A breaker's cradle, loaded by springs, is held by this latch, and the latch by a small catch. Positions are in mm from the latch's pivot: towards the line end, then towards the front.

The pivot is a 4 mm pin between sleeves 2.2 apart. The cradle's nose has a face sloping 15°, from 3.7/13 to 7.5/14, and pushes frontwards with 170 N. The catch is a 1 mm steel blade on the trip bar, whose axis is at -13.5/15. It reaches 9.4 from there, and its front face lies at 15.5 when it props the latch. Turning the trip bar about 5° towards the panel must free the latch, which then swings 9.6° towards the load end, even if the grease has gone.

A compression spring, 4.2 inside, pushes from the load end 22 in front of the pivot, and also turns the trip bar back. The catch may return only once the latch is home. Yearly need: 200,000.

The latch must hold 170 N and still let go after years at rest. It is a flat 2 mm blank of 16MnCr5, case hardened, with the hook's underside ground.

The nose bears about 4.9 mm beside and 13.3 mm in front of the pivot. With a square face, friction above 4.9/13.3 = 0.37 would hold the latch, and dry steel can reach that. Sloping the face 15° raises the limit to about 0.7, before pivot friction.

The hook is 2.8 mm deep at its root and loaded 2.1 mm out: 170 x 2.1/2.6 = 140 MPa.

On the other edge a step 0.8 mm high rests on the catch. At 9.4 mm radius, 0.8 mm is 4.9° of the trip bar. A ledge above the step stops the returning catch at that overlap. While the latch is back, the same ledge holds the catch down, so it cannot return early. A small nub further up centres the spring.

CAD program (CadQuery, mm):

```python
"""Latch."""

from math import cos, radians, tan
import cadquery as cq

CRADLE_T = 2
AXLE = 4
FIT = 0.15
HOOK = (5.5, 14)
HOOK_R = 0.5
TOOTH = (-4, 14.7)
HOOK_SLOPE = 15  # degrees of the latching faces, so that the cradle throws the latch aside even when dry


def hook_face(y):
    """The point of the latching faces that lies y from the latch's pivot."""
    z = HOOK[1] - HOOK_R / cos(radians(HOOK_SLOPE)) + (y - HOOK[0]) * tan(radians(HOOK_SLOPE))
    return y, z


LATCH = [(-4.5, -4.5, 4), (4.5, -4.5, 4), (4.5, 3, 4), (2.8, 9, 4), (*hook_face(2.8), 0.5), (*hook_face(6), HOOK_R),
         (6, 14.5, HOOK_R), (-1, 16.8, 1), (-1, 25.5, 0.9), (-3, 25.5, 0.5), (-3, 23.5, 0), (-4.8, 23, 0.6), (-4.8, 21.2, 0.6),
         (-3, 20.5, 0), (-3, 18.5, 0.5), (-6.2, 17.5, 0.5), (-6.2, 15.5, HOOK_R), (-4, 15.5, 0), (*TOOTH, 0),
         (-0.8, 14.7, 0.5), (-0.8, 11, 2), (-4.5, 4, 4)]

piece = (
    cq.Workplane("YZ")
    .polyline([corner[:2] for corner in LATCH])
    .close()
    .extrude(CRADLE_T / 2, both=True)
)
for y, z, r in LATCH:
    if r:
        piece = piece.edges("|X").edges(cq.selectors.NearestToPointSelector((0, y, z))).fillet(r)

axle_hole = cq.Workplane("YZ").circle((AXLE + FIT) / 2).extrude(CRADLE_T, both=True)

result = piece.cut(axle_hole)
```
